With a removable crank on a 7 mm square, one person moves a circuit breaker 50 mm in its cradle, and it must stay where it is left; design the screw for this, 3,000 a year. Taking the front face of its 20 mm long bearing block as datum, the block's bore is 14.5 mm, a 22 mm collar behind it ends at 27.5 mm and is held by a 3 mm cross pin at 23.8 mm, and a bronze nut, 24 mm long and tapped M14 × 2, travels with its centre from 40 to 90 mm. A shutter covers the crank's socket 18.5 mm in front of the datum; the screw is put in from the front, and carries 1.4 kN of thrust either way and an estimated 4 N·m at the crank.

Staying put comes from the thread. M14 × 2 climbs 2 / (π × 12.7) = 0.05, well under a friction coefficient of about 0.15, so thrust can't turn the screw back. The 50 mm takes 25 turns.

It is turned and threaded from C45 bar and zinc plated, with diameters that let it go in from the front:

- **Head, 18 mm.** It bears on the block's front face and holds the crank's socket. It ends 1 mm behind the shutter.
- **Journal, 14.44 mm.** It is larger than the 14 mm thread, so the thread passes through the 14.5 mm bore and collar first.
- **Cross hole, 3 mm.** The collar's pin goes through it and takes the thrust the other way.
- **Relief, 11.2 mm across and 4 mm long.** It lies below the thread's root, so the threading tool runs out cleanly. Thrust there is 1,400 / 98.5 = 14 MPa.

The socket is 7.2 mm square and 10.5 mm deep. A 7.5 mm pilot hole goes 2.5 mm deeper, so the broach cuts only the corners and its chips have room.

The model, in OpenSCAD:

```openscad
// Lead screw, along y with its head toward -y. The bearing block's front face, the datum, lies at y = 26.

$fn = 96;

eps = 0.01;
RUN = 0.06;
SOCKET_AT = [-57, 87.5];
RACK_TRAVEL = 50;
LEAD_D = 14;
LEAD_PITCH = 2;
NUT_AT = [66, SOCKET_AT[1]];
BLOCK_Y = [26, 46];
COLLAR_PIN_Y = BLOCK_Y[1] + 3.8;
COLLAR_END = BLOCK_Y[1] + 7.5;
SQUARE = 7.2;
SQUARE_Y = [8.5, 19];
LEAD_THREAD = [COLLAR_END + 2 * LEAD_PITCH, NUT_AT[0] + RACK_TRAVEL + 14];

// A turned body along y from start; each step is [diameter, where it ends]. Both ends are chamfered.
module turned(start, steps, edge = 0.3) {
    last = len(steps) - 1;
    first_r = steps[0][0] / 2;
    last_r = steps[last][0] / 2;
    end = steps[last][1];
    rotate([-90, 0, 0])
        rotate_extrude()
            polygon([
                [0, start],
                [first_r - edge, start],
                [first_r, start + edge],
                for (i = [0 : last - 1], d = [steps[i][0], steps[i + 1][0]]) [d / 2, steps[i][1]],
                [last_r, end - edge],
                [last_r - edge, end],
                [0, end]
            ]);
}

difference() {
    turned(SQUARE_Y[0], [
        [18, BLOCK_Y[0] - 0.1],
        [LEAD_D + 0.5 - RUN, COLLAR_END],
        [LEAD_D - 2.8, LEAD_THREAD[0]],
        [LEAD_D, LEAD_THREAD[1]]
    ], edge = 1.3);

    // for the crank's 7 square
    translate([-SQUARE / 2, SQUARE_Y[0] - eps, -SQUARE / 2])
        cube([SQUARE, SQUARE_Y[1] - SQUARE_Y[0] + eps, SQUARE]);

    // the broach's pilot and chip room
    translate([0, SQUARE_Y[0] - eps, 0])
        rotate([-90, 0, 0])
            cylinder(d = SQUARE + 0.3, h = SQUARE_Y[1] - SQUARE_Y[0] + 2.5 + eps);

    translate([-10, COLLAR_PIN_Y, 0])
        rotate([0, 90, 0])
            cylinder(d = 3, h = 20);
}
```
